The base is the lowest body of a portable carpet extractor: it houses pump and vacuum motor and carries two water tanks. From floor, centre line and front, it meets a 15.875 mm axle 152.5 up and 688 back, with 305 × 46 mm wheels whose washers bear at ±222; two swivel casters at ±163, 142 back, with plates 108 up, bolts on 80 × 60 and a 68 mm swing radius; tanks resting on a plane 300 up at the front and rising 5° rearward, which swing forward on 10 mm pins 46 back and 284 up, outside a hinge roll ending at ±171; a motor on three studs at 100 mm radius, 478 back, with its air duct seated 115 up; a pump on a floor 135 up; and a 274 × 96 mm outlet plate in front, centred 179 up and 46 back. Seen from the front, with plus to the right, the floor also passes a 50 mm exhaust hose at -165, 430 back, and a 42.2 mm cooling-air pipe at +134, 478 back. It takes the pump's bolts on 60 × 96 about +60, 285 back, a terminal block's screws 44 apart about +140, 604 back, and cable clamps at +192, 200 and 400 back. On the back wall, 762 back, two lock plates hold the tanks down, each by two M6 screws 24 apart about ±80, 338 up; between them, 333 up, the mains cord enters by an M20 gland, then by a grommet in a 32 mm hole in the tub's wall. A clip for the plug sits at -120, 800 back and 170 up. Water adds 1,060 N, each rear wheel takes up to 740 N, floors are wet, and 3,000 are needed a year.

The base must be a tub, a chassis and a hinge at once, so I make it one double-walled HDPE rotational moulding with a 5 mm wall. The tub's floor is 135 mm up and the underside 64, and the two skins work together as a deep box.

The tub is 472 mm wide in front and narrows to 376 between the wheel arches. Behind it the axle runs through the hollow and bears in 16 mm holes in the arch walls. The arches have a 162 mm radius, 9.5 mm more than the wheels.

One bay gives both casters room to swing. Its roof stays 27 mm below the tub's floor, so powder can flow between the skins, and its tails run back to hand the load to the flanks. At the front, cheeks 346 mm apart leave 2 mm on each side of the hinge roll. Vents in the floor also drain spills. Inserts are set in drilled holes, since threads cut in 5 mm of polyethylene would strip.

The model, in build123d:

```python
"""Base."""

from functools import cache
from math import cos, radians, sin, tan
from build123d import *

UP, DOWN, FRONT, BACK, RIGHT, LEFT = (0, 0, 1), (0, 0, -1), (0, -1, 0), (0, 1, 0), (1, 0, 0), (-1, 0, 0)
SIDES = (1, -1)


def facing(origin, elevation):
    """A plane that looks forward, and up by the elevation."""
    return Plane(origin, RIGHT, (0, -cos(radians(elevation)), sin(radians(elevation))))


WALL = 5
RAKE = 5
RIM = facing((0, 0, 300), 90 - RAKE)
EDGE_R = 8
BLEND_R = 13  # rounds the ribs that cut the grooves in the underside
NOTCH_Y = 700
BASE_Z, FLOOR_Z, BASE_BACK, BASE_LEAN = 64, 135, 762, 2.5
BASE_PLAN = [(0, 0), (188, 13), (236, 62), (276, 119), (279, 440), (274, 714), (203, 714)]
TUB = [(236, 116), (236, 490), (188, 490), (188, 668)]
AXLE_Y = 688
WHEEL_R = 152.5
ARCH_R = 162
ARCH_X = 222
PANEL_Y, PANEL_Z, TROUGH_Z = 46, 179, 240
HINGE = RIM.location * Pos(0, 44, -20)
PIVOT = HINGE.position
ROLL_X = 171
CHEEK_X = 173
CHEEK_W = 22
KNUCKLE_R = 19
CASTER_X, CASTER_Y, CASTER_H = 163, 142, 108
CASTER_BAY, CASTER_BAY_RS = [(240, -73), (240, 40), (205, 150), (165, 73)], [72, 150, 18, 20]  # its tails hand the load on to the flanks
MOTOR_Y, RISER_Y, SUMP_Z = 478, 612, 115
AXLE_HOLE = 16
CASTER_PITCH = (80, 60)
PIN_D = 10
DUCT_RS = (60, 30)
DUCT_REACH = RISER_Y - MOTOR_Y
DUCT_H = 35
DUCT_FLANGE = 5
MOTOR_H = 190
STUD_R = 100
MOTOR_Z = SUMP_Z + DUCT_H + 4
DUCTS = [Pos(0, MOTOR_Y, SUMP_Z), Plane((0, MOTOR_Y, MOTOR_Z + MOTOR_H + DUCT_H), BACK, DOWN).location]  # suction under the motor, cooling air over it
EXHAUST = Vector(-165, MOTOR_Y - 48, MOTOR_Z + 98)
PUMP = Vector(0, 285, FLOOR_Z)
PORT_X = -66
EARTH_X = 25


def mirrored(points):
    return points + [(-x, y) for x, y in reversed(points)]


def on(point, normal):
    return Plane(point, z_dir=normal).location


def grid(place, pitch, count=(2, 2)):
    return [place * spot for spot in GridLocations(*pitch, *count).local_locations]


def round_about(place, radius, count, start=0):
    return [place * spot for spot in PolarLocations(radius, count, start).local_locations]


HUBS = [Plane((0, AXLE_Y, WHEEL_R), (0, side, 0), (side, 0, 0)).location for side in SIDES]
PINS = [on(PIVOT + (side * ROLL_X, 0, 0), (side, 0, 0)) for side in SIDES]
CASTERS = [Plane((side * CASTER_X, CASTER_Y, CASTER_H), RIGHT, DOWN).location for side in SIDES]
CASTER_BOLTS = [spot for caster in CASTERS for spot in grid(caster, CASTER_PITCH)]
STUDS = round_about(Pos(0, MOTOR_Y, FLOOR_Z), STUD_R, 3, 30)
PUMP_FOOT, PUMP_HOLES = Pos(60, 0), grid(Pos(), (60, 96))
PUMP_BOLTS = [Pos(PUMP) * PUMP_FOOT * hole for hole in PUMP_HOLES]
BOX = Pos(140, 604, FLOOR_Z)
TERMINAL_HOLES = grid(Pos(), (44, 0), (2, 1))
TUB_CLAMPS = [Pos(192, y, FLOOR_Z) for y in (400, 200)]
TERMINAL_SCREWS = [BOX * hole for hole in TERMINAL_HOLES]
PANEL = facing((0, PANEL_Y, PANEL_Z), 0).location
PANEL_HOLES = grid(Pos(), (130, 80), (3, 2))
LOCKS = [Plane((side * 80, BASE_BACK, 371), LEFT, BACK).location for side in SIDES]
LOCK_PITCH = (24, 66)
LOCK_LOW, LOCK_HIGH = ([spot for lock in LOCKS for spot in grid(lock * Pos(0, way * LOCK_PITCH[1] / 2), LOCK_PITCH, (2, 1))] for way in (-1, 1))
GLAND, PLUG_CLIP = on((0, BASE_BACK, 333), BACK), Plane((-120, 800, 170), LEFT, BACK).location
GROMMETS = [on((0, TUB[3][1] + 3.5, GLAND.position.Z), FRONT), on((0, NOTCH_Y, 400), FRONT)]
M4_SEAT, M6_SEAT, M8_SEAT = 7, 10, 12
BASE_M6 = STUDS + PUMP_BOLTS + LOCK_LOW + TUB_CLAMPS
BASE_M4 = [PANEL * hole for hole in PANEL_HOLES] + TERMINAL_SCREWS + [PLUG_CLIP]
GROMMET_HOLES = (32, 20)
THROUGH = FLOOR_Z - BASE_Z + 2
VENTS = grid(Pos(-120, 600, FLOOR_Z), (24, 24), (3, 3)) + [Pos(0, RISER_Y + DUCT_RS[1] + 1.5, FLOOR_Z)]  # they also drain the tub and the duct's seat
BASE_HOLES = [
    (CASTER_BOLTS, M8_SEAT, 8), (BASE_M6, M6_SEAT, 8), (BASE_M4, M4_SEAT, 8), ([hub * Pos(Z=ARCH_X) for hub in HUBS], AXLE_HOLE, 8), ([pin * Pos(Z=CHEEK_X + CHEEK_W - ROLL_X) for pin in PINS], PIN_D + 0.3, CHEEK_W + 2),
    ([PANEL * Pos(PORT_X, 0)], 40, 74), ([PANEL * Pos(EARTH_X, 0)], 20, 74), ([GLAND], 20.5, 8), ([GROMMETS[0] * Pos(Z=1)], GROMMET_HOLES[0], 9),
    ([Pos(EXHAUST.X, EXHAUST.Y, FLOOR_Z)], 51, THROUGH), ([Pos(DUCT_REACH, MOTOR_Y, FLOOR_Z)], 43, THROUGH), (VENTS, 11, THROUGH)]


def creases(shape, where=lambda p: True):
    """The sharp edges whose middle passes the test."""
    faces = {}
    for face in shape.faces():
        for edge in face.edges():
            faces.setdefault(edge, []).append(face)
    return ShapeList(e for e, f in faces.items()
                     if len(f) == 2 and where(e @ 0.5) and f[0].normal_at(e @ 0.5).get_angle(f[1].normal_at(e @ 0.5)) > 10)


def above(plane, point):
    return plane.to_local_coords(point).Z


def outline(plane, points, radii=0):
    with BuildSketch(plane) as sketch:
        with BuildLine():
            FilletPolyline(*points, radius=radii, close=True) if radii else Polyline(*points, close=True)
        make_face()
    return sketch.sketch.face()


def across(points, x0, x1, radii=0, edge=0):
    """A side view (y, z) drawn out from x0 to x1, its rims rounded by edge."""
    with BuildPart() as part:
        extrude(outline(Plane.YZ.offset(x0), points, radii), x1 - x0, dir=RIGHT)
        if edge:
            fillet(part.faces().filter_by(Plane.YZ).edges(), edge)
    return part.part


def pocket(plane, floor, mouth, depth, radius, crown=0):
    """A flared recess. Floor and mouth: width, from, to, corner radius. The floor may be crowned."""
    with BuildPart() as part:
        for (width, start, end, corner), height in ((floor, 0), (mouth, depth)):
            with BuildSketch(plane.offset(height)), Locations((0, (start + end) / 2)):
                RectangleRounded(width, end - start, corner)
        loft()
        if crown:
            add(plane * Solid.make_cylinder(crown, 1000, Plane((0, -500, 15 - crown), RIGHT, BACK)), mode=Mode.SUBTRACT)
        split(bisect_by=Plane.YZ)
        fillet(creases(part, lambda p: p.X > 1 and above(plane, p) < depth / 2), radius)
        mirror(about=Plane.YZ)
    return part.part


def pear(grow=0):
    """The plan of a duct: a large round end at the origin, and a small one along y."""
    big, small = (r + grow for r in DUCT_RS)
    lean = (big - small) / DUCT_REACH
    with BuildSketch() as sketch:
        Circle(big)
        with Locations((0, DUCT_REACH)):
            Circle(small)
        Polygon(*mirrored([(r * (1 - lean ** 2) ** 0.5, y + r * lean) for r, y in ((big, 0), (small, DUCT_REACH))]), align=None)
    return sketch.sketch.face()


def inset(solid, wall):
    return solid.solid().offset_3d(None, -wall)


def keels(part, plane, runs, width, height, play=0, mode=Mode.ADD):
    """Ribs, or their grooves, on the side that the plane looks to."""
    with BuildPart(mode=Mode.PRIVATE) as ribs:
        with BuildSketch(plane):
            for x, start, end in runs:
                with Locations((x, (start + end) / 2)):
                    SlotOverall(end - start + 2 * play, width + 2 * play, rotation=90)
        extrude(amount=height + play / 2, taper=40)
        fillet(creases(ribs, lambda p: above(plane, p) > 1), BLEND_R)
    add(ribs.part, mode=mode)
    fillet(creases(part, lambda p: abs(above(plane, p)) < 0.1), 8)


def arch(side):
    """The room round a rear wheel."""
    front = AXLE_Y - ARCH_R
    with BuildPart() as part:
        with BuildSketch(Plane.YZ.offset(side * ARCH_X)):
            with BuildLine():
                FilletPolyline((front - 50, 30), (front, 78), (front, WHEEL_R), radius=28)
                CenterArc((AXLE_Y, WHEEL_R), ARCH_R, 90, 90)
                Polyline((AXLE_Y, WHEEL_R + ARCH_R), (900, WHEEL_R + ARCH_R), (900, 30), (front - 50, 30))
            make_face()
        extrude(amount=side * 100)
        fillet(creases(part, lambda p: abs(p.X) < ARCH_X + 1 and p.Z > 31 and p.Y < 899), 4)
    return part.part


@cache
def base_form():
    rim = lambda y: (y, RIM.origin.Z + y * tan(radians(RAKE)))
    with BuildPart() as part:
        with BuildSketch(Location((0, 0, BASE_Z), (-BASE_LEAN, 0, 0))) as plan:
            with BuildLine():
                a, b, c, d, e, f, g = BASE_PLAN
                ThreePointArc((-b[0], b[1]), a, b)
                for side in SIDES:
                    ThreePointArc(*[(side * x, y) for x, y in (b, c, d)])
                    ThreePointArc(*[(side * x, y) for x, y in (d, e, f)])
                Polyline(*mirrored([f, g, (g[0], 900)]))
            make_face()
            for (x, y), radius in ((b, 50), (d, 24), (f, 26), (g, 8)):
                fillet(plan.vertices().filter_by(lambda v: abs(abs(v.X) - x) + abs(v.Y - y) < 0.1), radius)
        extrude(amount=400, both=True)
        add(across([(-20, BASE_Z), (740, BASE_Z), (800, 120), (800, 262), (BASE_BACK, 312), rim(BASE_BACK), rim(-20)], -300, 300, [0, 60, 60, 40, 20, 15, 0]), mode=Mode.INTERSECT)
        fillet(creases(part), 12)
        add([arch(side) for side in SIDES], mode=Mode.SUBTRACT)
        for side in SIDES:
            fillet(creases(part, lambda p: side * p.X > 0).sort_by(Axis.Z)[0], 7)
        with BuildPart(mode=Mode.SUBTRACT) as tub:
            extrude(outline(Plane.XY.offset(FLOOR_Z), mirrored(TUB), [50, 22, 22, 30, 30, 22, 22, 50]), 260, dir=UP, taper=-1)
            fillet(tub.faces().sort_by(Axis.Z)[0].edges(), 8)
        fillet(creases(part).sort_by(Axis.Y)[0], EDGE_R)
        with BuildPart(mode=Mode.SUBTRACT) as sump:  # seat of the suction duct
            extrude(DUCTS[0] * pear(DUCT_FLANGE + 2.5), 60, dir=UP)
            fillet(sump.faces().sort_by(Axis.Z)[0].edges(), 2)
        with BuildPart(mode=Mode.SUBTRACT) as bay:  # room for the casters to swivel
            extrude(outline(Plane((0, CASTER_Y, CASTER_H)), mirrored(CASTER_BAY), CASTER_BAY_RS + CASTER_BAY_RS[::-1]), 60, dir=DOWN, taper=-3)
            fillet(bay.faces().sort_by(Axis.Z)[-1].edges(), 6)
        fillet(creases(part).sort_by(SortBy.LENGTH, reverse=True), 7)
        add(across([(-60, TROUGH_Z), (84, TROUGH_Z), (92, 360), (-60, 360)], -CHEEK_X, CHEEK_X, [10, 14, 10, 10], 4), mode=Mode.SUBTRACT)
        fillet(creases(part).sort_by(Axis.Y)[0], 7)
        add(pocket(facing((0, PANEL_Y, PANEL_Z), 0), (292, -58, 100, 12), (322, -74, 100, 16), 60, 5), mode=Mode.SUBTRACT)
        fillet(creases(part).sort_by(Axis.Z)[0], 6)
        keels(part, Plane.XY.offset(BASE_Z), [(side * 70, 240, 560) for side in SIDES], 60, 8, mode=Mode.SUBTRACT)
    return part.part


def base_trims(grow=0):
    """Pockets for the hinge pins, the knuckles that the tank swings round, and the bevel under each flank."""
    # Each knuckle is relieved underneath for the tank's chin
    swing = [(60, 31), (-KNUCKLE_R, 15), (-KNUCKLE_R, -9), (-6, -20), (-40, -54), (-70, -54), (-70, 60), (60, 60)]
    with BuildPart() as knuckle:
        with BuildSketch(Plane.YZ.offset(CHEEK_X - 12)):
            with Locations((PIVOT.Y, PIVOT.Z)):
                add(outline(Plane.XY, swing, [0, 18, 18, 2, 0, 0, 0, 0]))
            if grow:
                offset(amount=grow)
        extrude(amount=70)
    seat = Pos(PIVOT) * across([(-60, -22 - grow), (22 + grow, -22 - grow), (22 + grow, 60), (-60, 60)], CHEEK_X + CHEEK_W - grow, 300, 17 + grow, 3 + grow)
    along = Vector(2, 405, 36)
    with BuildPart() as bevel:
        with BuildSketch(Plane((277, 130, 76), along, along.cross(Vector(sin(radians(28)), 0, cos(radians(28))))).offset(-grow)), Locations((190, 0)):
            Rectangle(440, 160)
        extrude(amount=25)
    return [tool for trim in (knuckle.part, seat, bevel.part) for tool in (trim, trim.mirror(Plane.YZ))]


form = base_form()
holes = BASE_HOLES
core = None
trims = base_trims
opening = None

with BuildPart() as part:
    add(form)
    if trims:
        add(trims(), mode=Mode.SUBTRACT)
    with BuildPart(mode=Mode.SUBTRACT):
        add(core or inset(form, WALL))
        if trims:
            add(trims(WALL), mode=Mode.SUBTRACT)
    drills = [place * Pos(Z=-depth) * Solid.make_cylinder(d / 2, depth + 0.5) for places, d, depth in holes for place in places]
    add(drills + ([opening] if opening else []), mode=Mode.SUBTRACT, clean=False)

result = part.part
```
